Design the rear and top shell of a robot's head. It also carries a depth camera on the crown, about 0.1 kg with its bracket.

Zero is the neck's pitch axis, in the middle plane. The head's form is set: 166 mm wide, reaching 98 mm behind zero and 187 mm above. A face shell closes the front, and the two should meet in an even joint line.

Inside, a sheet frame has a rear flange whose outer face lies 64 mm behind zero, with M3 threads 56 and 108 mm up. The camera's bracket has a flat foot, 34 mm wide, at 185 mm up, held by two M3 screws 20 mm ahead of zero and 4 mm behind it. The camera itself hangs about 73 mm ahead. Its 5 mm cable runs down the right side and needs tying about 106 mm up and 67 mm back.

The head nods and turns at 90°/s. The camera gets unscrewed for service. Make 40 a year.

Two jobs meet here: a thin styled shell, and a firm seat for a camera. Printed in PA12 powder, the wall can be 2 mm over most of the head and thick only where it works, without sink marks and without a mould for 40 parts a year.

The crown is cut flat at 185 mm for the bracket's foot. Under it the shell is built up to 7 mm, enough for M3 metal inserts 6 mm long, so the camera can come off repeatedly without wearing out the nylon. The camera's weight needs only 0.1 × 9.81 × 65 / 24 = 3 N at the screws; the thick pad is there for the inserts and against shaking.

Two posts, 16 mm across, reach from the rear wall to the frame's flange. M3 screws sit deep inside them, with 4 mm under the heads. Toward the face shell the edge stands back 0.4 mm. Two 3.2 mm holes, 8 mm apart, take a tie for the cable.

CAD program (build123d, mm):

```python
"""Helmet. The neck's pitch axis, the brief's zero, lies at y = -6, z = 1618; the front looks toward -y, and the head's right side toward -x."""

import math
from functools import cache
from build123d import *

HEAD_ROWS = ((1576, 48, -115, 30, 2.5), (1610, 63, -122, 62, 2.5), (1645, 75, -125, 80, 2.5), (1680, 81, -126, 90, 2.5), (1710, 83, -126, 92, 2.5),
             (1735, 82, -125, 90, 2.5), (1762, 73, -112, 80, 2.45), (1785, 56, -88, 61, 2.35), (1799, 35, -60, 37, 2.2), (1805, 12, -28, 4, 2))
SKIN = 2  # wall of the arm and head covers
SEAM = 0.4  # between two covers of one link
UP = (Align.CENTER, Align.CENTER, Align.MIN)
X, Y, Z = Vector(1, 0, 0), Vector(0, 1, 0), Vector(0, 0, 1)
CLEAR = {2: 2.4, 2.5: 2.9, 3: 3.4, 4: 4.5, 5: 5.5, 6: 6.6, 8: 9, 10: 11}  # ISO 273, medium
CAP_HEAD = {2: 3.8, 2.5: 4.5, 3: 5.5, 4: 7, 5: 8.5, 6: 10, 8: 13, 10: 16}  # ISO 4762


def polar(r, angle):
    return r * math.cos(math.radians(angle)), r * math.sin(math.radians(angle))


def circle_of(diameter, count, start=0):
    return [polar(diameter / 2, start + 360 * k / count) for k in range(count)]


def grid(us, vs):
    return [(u, v) for u in us for v in vs]


def across(axis, at):
    """The sketch plane square to an axis; its coordinates are (y, z), (x, z) or (x, y)."""
    return {"x": Plane.YZ.offset(at), "y": Plane.XZ.offset(-at), "z": Plane.XY.offset(at)}[axis]


def slab(sketch, axis, start, end, mode=Mode.ADD):
    return extrude(across(axis, start) * sketch, amount=abs(end - start), dir={"x": X, "y": Y, "z": Z}[axis] * math.copysign(1, end - start), mode=mode)


def outline(points, radius=0):
    """A polygon; a corner is rounded by its own third number, or else by radius."""
    with BuildSketch(mode=Mode.PRIVATE) as shape:
        with BuildLine():
            Polyline([p[:2] for p in points], close=True)
        make_face()
        for p in points:
            if r := (p[2] if len(p) > 2 else radius):
                fillet(shape.vertices().sort_by_distance((*p[:2], 0))[0], r)
    return shape.sketch


def panel(u0, u1, v0, v1, radius=0):
    return outline([(u0, v0), (u1, v0), (u1, v1), (u0, v1)], radius)


def discs(diameter, centres=((0, 0),)):
    with BuildSketch(mode=Mode.PRIVATE) as shape:
        with Locations(*centres):
            Circle(diameter / 2)
    return shape.sketch


def bore(diameter, axis, start, end, centres=((0, 0),)):
    slab(discs(diameter, centres), axis, start, end, Mode.SUBTRACT)


def pocket(sketch, axis, start, end):
    slab(sketch, axis, start, end, Mode.SUBTRACT)


def keep(sketch, axis, start=-500, end=500):
    slab(sketch, axis, start, end, Mode.INTERSECT)


def facing(point, way):
    """A place at a point, its z along a way."""
    return Plane(origin=point, z_dir=way).location


def pegs(places, diameter, start, end, mode=Mode.ADD):
    """A cylinder along the z of each place."""
    with Locations(*(place * Pos(0, 0, start) for place in places)):
        Cylinder(diameter / 2, end - start, align=UP, mode=mode)


def screw_seats(places, d, grip, depth=80):
    """A clearance hole and a counterbore at each place where a head bears."""
    pegs(places, CLEAR[d], -grip - 1, 1, Mode.SUBTRACT)
    pegs(places, CAP_HEAD[d] + 0.9, 0, depth, Mode.SUBTRACT)


def even(rows, count):
    """Rows at even steps, on curves that pass through the given ones and never overshoot them."""
    steps = [math.hypot(b[0] - a[0], max(abs(v - u) for u, v in zip(a[1:4], b[1:4]))) for a, b in zip(rows, rows[1:])]
    rates = [[(v - u) / h for u, v in zip(a, b)] for a, b, h in zip(rows, rows[1:], steps)]
    slopes = [rates[0], *([2 * p * q / (p + q) if p * q > 0 else 0 for p, q in zip(a, b)] for a, b in zip(rates, rates[1:])), rates[-1]]
    out = []
    for i in range(count):
        s, k = i * sum(steps) / (count - 1), 0
        while k < len(steps) - 1 and s > steps[k]:
            s, k = s - steps[k], k + 1
        t, h = s / steps[k], steps[k]
        out.append([(1 + 2 * t) * (1 - t) ** 2 * a + t * (1 - t) ** 2 * h * p + t * t * (3 - 2 * t) * b + t * t * (t - 1) * h * q
                    for a, b, p, q in zip(rows[k], rows[k + 1], slopes[k], slopes[k + 1])])
    return out


def section(z, half, front, back, fullness, count=24):
    points = []
    for c, s in circle_of(2, count, 60):
        r = (abs(c) ** fullness + abs(s) ** fullness) ** (-1 / fullness)
        points.append(Vector(half * r * c, (front + back) / 2 + (back - front) / 2 * r * s, z))
    return points


@cache
def skin(rows, wall=0, shut=""):
    """A smooth solid through the rows. With a wall it is the room inside, which runs out at each end but the one that is shut ("top" or "bottom")."""
    net = [section(*row) for row in even(rows, 2 * len(rows))]
    wires = []
    for i, points in enumerate(net):
        below, above = net[max(i - 1, 0)], net[min(i + 1, len(net) - 1)]
        moved = [p - (points[(k + 1) % len(points)] - points[k - 1]).cross(above[k] - below[k]).normalized() * wall for k, p in enumerate(points)]
        if wall and i in (0, len(net) - 1):
            way, end = (1, "top") if i else (-1, "bottom")
            moved = [Vector(p.X, p.Y, points[0].Z + way * (-wall if end == shut else 0.3)) for p in moved]
        wires.append(Wire([Edge.make_spline(moved, periodic=True, parameters=list(range(len(moved) + 1)))]))
    return Solid.make_loft(wires)


def stand_in(rows, sketch, axis, start, end):
    """Adds a post or rib that runs out in the skin's wall."""
    with BuildPart(mode=Mode.PRIVATE) as post:
        slab(sketch, axis, start, end)
        add(skin(rows, 1), mode=Mode.INTERSECT)
    add(post.part)


def square(size, radius):
    return panel(-size / 2, size / 2, -size / 2, size / 2, radius)


HEAD_FRAME_Y = (-88, 58)
HELMET_SCREWS = grid([0], (1674, 1726))
CROWN_SEAT, CROWN_SCREWS = 1803, grid([0], (-26, -2))
HELMET_TIE = Pos(-68.5, 61, 1724) * Rot(0, 0, 148) * Rot(0, 85.5, 0) * Rot(0, 0, -17)  # the camera's cable runs along its x
FACE_SIDE = ((-200, 1830), (-90, 1800), (-63, 1779, 30), (-14, 1755, 25), (-6, 1696, 200), (-12, 1647, 12), (-52, 1633, 15), (-79, 1594), (-117, 1586), (-200, 1586))
HELMET_SIDE = ((-100, 1900), (-100, 1700), (-79, 1594), (-8, 1610), (35, 1619), (200, 1630), (200, 1900))


def grown(sketch, amount=SEAM):
    with BuildSketch(mode=Mode.PRIVATE) as shape:
        add(sketch)
        offset(amount=amount)
    return shape.sketch


def shell_patch(rows, wall, sketch, axis, start=-500, end=500, shut=""):
    add(skin(rows))
    keep(sketch, axis, start, end)
    add(skin(rows, wall, shut), mode=Mode.SUBTRACT)


with BuildPart() as helmet:
    shell_patch(HEAD_ROWS, SKIN, outline(HELMET_SIDE) - grown(outline(FACE_SIDE)), "x", shut="top")
    slab(panel(-25, 25, -44, 20, 22), "z", CROWN_SEAT - 7, CROWN_SEAT - 2.5)
    slab(panel(-19, 19, -37, 13, 18), "z", CROWN_SEAT - 3, CROWN_SEAT)
    pocket(square(200, 0), "z", CROWN_SEAT, 1900)
    bore(4, "z", CROWN_SEAT - 7, CROWN_SEAT, CROWN_SCREWS)
    pegs([HELMET_TIE * Pos(0, side * 4) for side in (-1, 1)], 3.2, -8, 0, Mode.SUBTRACT)
    stand_in(HEAD_ROWS, discs(16, HELMET_SCREWS), "y", HEAD_FRAME_Y[1], 200)
    screw_seats([facing((x, HEAD_FRAME_Y[1] + 4, z), Y) for x, z in HELMET_SCREWS], 3, 4)

result = helmet.part
```
